A touchscreen of 1.4 kg has to stand tilted over the flat plate that ends a robot's neck.

- Datum: the plate's top face, on the neck's axis.
- The plate has M4 nuts at 25 to each side, 123 ahead and 123 behind.
- The screen's back has four M4 holes on a 75 square (VESA 75). Their centre lies on the axis, 84 up; the back is tilted 15 degrees, lower toward the user.
- The screen's plugs and warm air leave through its back, left and right of the holes.
- The head's cover clips on here: four hooks, 14 wide, grip under an edge 148 to each side. They sit 50 above and below a line that lies 4 nearer the user than the screen's centre.
- A hand leans on the screen with 100 N.
- 60 a year.

A table with two unequal legs gives the tilt by itself. Cut and bent from one 3 mm sheet of 5052, it needs no welding, and this alloy bends well at a 3 mm inside radius.

A strip 76 wide forms feet, legs and roof. The legs stand 102 ahead of and behind the axis, about 109 and 54 high, and the feet run out under the M4 screws. The roof widens to 302 x 156, so its sides reach the cover's hooks. Four notches there, 3 deep and 14.6 wide, bring the edge to 148 and keep the hooks from sliding.

Two openings of 70 x 110 let plugs and heat through, and leave the screen's four holes in solid sheet.

For a hand at the middle I count only the strip, as a beam 204 long: 100 x 204 / 4 / 114 mm³ = 45 MPa, about a quarter of the alloy's yield. Nearer the screen's sides some twist adds to this.

The part in CadQuery (millimetres):

```python
"""Screen cradle. z counts from the floor under the robot, so the plate's top face lies at z = 704; the neck's axis is x = y = 0, and the user stands behind, at -y."""

import math
import cadquery as cq

WALL = 3  # formed shells
NECK_TOP = 698
HEAD_TILT, HEAD_Y, HEAD_Z = 15, -9, 806  # the head's own frame lies on its cover's rim
COVER = dict(z0=0, z1=16, lean=3, reach=21, rise=12)
SCREEN_V = 4
BEVEL_DEEP = 3
PLATE = 3
BEND_R = 3
CLEAR = {3: 3.4, 4: 4.5, 5: 5.5, 6: 6.6}
HEAD_PLATE_Z = NECK_TOP + WALL
HEAD_PLATE_TOP = HEAD_PLATE_Z + PLATE
SCREEN = (280, 212, 26)
VESA = 75
GASKET_SET = 3.5
CEILING = COVER["z1"] - WALL
GLASS_H = CEILING - BEVEL_DEEP - GASKET_SET
CRADLE_H = GLASS_H - SCREEN[2]
CRADLE, CRADLE_LEG, CRADLE_FOOT, CRADLE_W = (302, 156), 102, 134, 76
CLIP_X = 148
CLIP_V = 50
CLIP_W = 14

CRADLE_SCREWS = (50, 2 * CRADLE_FOOT - 22)
HEAD = cq.Location((0, HEAD_Y, HEAD_Z), (HEAD_TILT, 0, 0))

middle = cq.Plane(HEAD * cq.Location((0, 0, CRADLE_H - PLATE / 2)))
foot = HEAD_PLATE_TOP + PLATE / 2


def roof(y, side):
    """The point at y on the sloping sheet's upper (1) or lower (-1) face."""
    tilt = math.radians(HEAD_TILT)
    z = middle.origin.z + (y - middle.origin.y) * math.tan(tilt)
    return (y, z + side * PLATE / 2 / math.cos(tilt))


def bend(body, corners, r):
    """Rounds the strip's edges that run through the given corners of its section."""
    return (
        body.edges("|X")
        .filter(lambda e: any((e.Center() - cq.Vector(0, *p)).Length < 0.01 for p in corners))
        .fillet(r)
    )


# The bent strip: two feet, two legs and the sloping roof
inside, outside = CRADLE_LEG - PLATE / 2, CRADLE_LEG + PLATE / 2
low, high = HEAD_PLATE_TOP, HEAD_PLATE_TOP + PLATE
section = [
    (-CRADLE_FOOT, low),
    (-inside, low),
    roof(-inside, -1),
    roof(inside, -1),
    (inside, low),
    (CRADLE_FOOT, low),
    (CRADLE_FOOT, high),
    (outside, high),
    roof(outside, 1),
    roof(-outside, 1),
    (-outside, high),
    (-CRADLE_FOOT, high),
]
strip = cq.Workplane("YZ").polyline(section).close().extrude(CRADLE_W / 2, both=True)
strip = bend(strip, [section[i] for i in (1, 4, 8, 9)], BEND_R + PLATE)
strip = bend(strip, [section[i] for i in (2, 3, 7, 10)], BEND_R)

# The plate behind the screen, notched for the clips
outline = (
    cq.Sketch()
    .rect(*CRADLE)
    .vertices()
    .fillet(10)
    .reset()
    .rarray(2 * CLIP_X + 10, 2 * CLIP_V, 2, 2)
    .rect(10, CLIP_W + 0.6, mode="s")
    .reset()
)
plate = cq.Workplane(middle).placeSketch(outline).extrude(PLATE / 2, both=True)

# for the screen's plugs and its heat
windows = cq.Sketch().push([(-92, 0), (92, 0)]).rect(70, 110).reset().vertices().fillet(10).reset()
plate = plate.cut(cq.Workplane(middle).placeSketch(windows).extrude(PLATE, both=True))

vesa_holes = (
    cq.Workplane(middle)
    .center(0, SCREEN_V)
    .rarray(VESA, VESA, 2, 2)
    .circle(CLEAR[4] / 2)
    .extrude(PLATE, both=True)
)
foot_holes = (
    cq.Workplane("XY", origin=(0, 0, foot))
    .rarray(*CRADLE_SCREWS, 2, 2)
    .circle(CLEAR[4] / 2)
    .extrude(PLATE, both=True)
)

result = strip.union(plate).cut(vesa_holes).cut(foot_holes)
```
